The atomiser, pump, valve and blower of a fog generator hang on this cover, which closes a tank's upright opening of 184 by 134 mm and is pulled out with them. Seen from outside, from the opening's centre, ten M5 studs stand at (0, ±82), (±70, ±82) and (±107, ±36), with a foam seal between them and the opening; inside, a bracket with about 2 kg, centred some 90 mm in, takes M4 screws at (±14, -2), and a baffle takes two at (-68, 47) and (-68, 59). Outside, an air duct with a mouth of 54 by 20 mm at (-22, 53) takes M4 screws at (-60, 53) and (16, 53), three M12 cable glands sit at x = 34, 55 and 76 on the same height, the fog is hydrogen peroxide or hypochlorous acid, and 300 a year are needed.

No screw hole may let fog through, and that sets the thickness. The M4 threads are 10 mm deep and their drill goes about 2 mm further. In 15 mm plate, almost 3 mm stays closed behind them, from whichever side they enter.

HDPE withstands both disinfectants and takes these threads. The load is small: 2 kg at 90 mm is 1.8 N m, shared by ten studs.

The plate is 228 by 178 mm with 34 mm corners, so it covers the seal and still has 7 mm beyond the studs' centres. Neighbouring studs are at most 72 mm apart, which keeps the stiff plate down on its seal. Air mouth and glands lie in one row near the top, above the liquid's surface. The atomiser's fountains splash higher than that, so the baffle has to keep them from the blower.

Outline and mouth are routed on a vacuum table; the small holes are drilled and tapped in a jig.

The part in CadQuery (millimetres):

```python
"""Lid."""

import cadquery as cq

OPENING, OPENING_Z = (184, 134, 12), 523  # in the tank's back: the lid comes out of it with basin, atomiser, pump and valve
TANK_RIM, REBATE = 22, 8
LID_T = 15
LID_THREAD = 10
BASIN_Z = 494
SHELF, SHELF_T = (48, 99, 40), 3  # the basin's bracket
AIR_AT, AIR_HOLE, GLAND_XS = (-22, 53), (54, 20), (34, 55, 76)  # on the lid
PITCH = {3: 0.5, 4: 0.7, 5: 0.8, 6: 1, 8: 1.25}
CLEAR = {3: 3.4, 4: 4.5, 5: 5.5, 6: 6.6, 8: 9}
SIDES = (1, -1)


def grid(dx, dy):
    return [(i * dx, j * dy) for i in SIDES for j in SIDES]


def rounded(width, depth, r, height):
    return cq.Workplane("XY").rect(width, depth).extrude(height).edges("|Z").fillet(r)


def tapped(plane, places, m, depth):
    """Blind tapped holes; the drill runs three pitches further."""
    holes = plane.pushPoints(places)
    thread = holes.circle(m / 2).extrude(depth)
    drill = holes.circle((m - PITCH[m]) / 2).extrude(depth + 3 * PITCH[m])
    return thread.union(drill)


LID_STUDS = [(x, s * (OPENING[1] + TANK_RIM + REBATE) / 2) for x in (-70, 0, 70) for s in SIDES] + grid((OPENING[0] + TANK_RIM + REBATE) / 2, 36)
BAFFLE_HOLES = [(AIR_AT[0] - 46, AIR_AT[1] + s * 6) for s in SIDES]
SHELF_HOLES = [(s * 14, BASIN_Z - SHELF_T + SHELF[2] - 10 - OPENING_Z) for s in SIDES]
DUCT_HOLES = [(AIR_AT[0] + s * 38, AIR_AT[1]) for s in SIDES]
LID_GLANDS = [(x, AIR_AT[1]) for x in GLAND_XS]

INNER = cq.Workplane("XY")
OUTER = cq.Workplane(cq.Plane(origin=(0, 0, LID_T), xDir=(1, 0, 0), normal=(0, 0, -1)))

# the tank's opening, grown by the rim
lid = rounded(OPENING[0] + 2 * TANK_RIM, OPENING[1] + 2 * TANK_RIM, OPENING[2] + TANK_RIM, LID_T)
lid = (
    lid.cut(rounded(*AIR_HOLE, 6, LID_T).translate((*AIR_AT, 0)))
    .cut(INNER.pushPoints(LID_GLANDS).circle(12 / 2).extrude(LID_T))
    .cut(INNER.pushPoints(LID_STUDS).circle(CLEAR[5] / 2).extrude(LID_T))
    .cut(tapped(INNER, BAFFLE_HOLES + SHELF_HOLES, 4, LID_THREAD))
    .cut(tapped(OUTER, [(x, -y) for x, y in DUCT_HOLES], 4, LID_THREAD))
)

result = lid
```
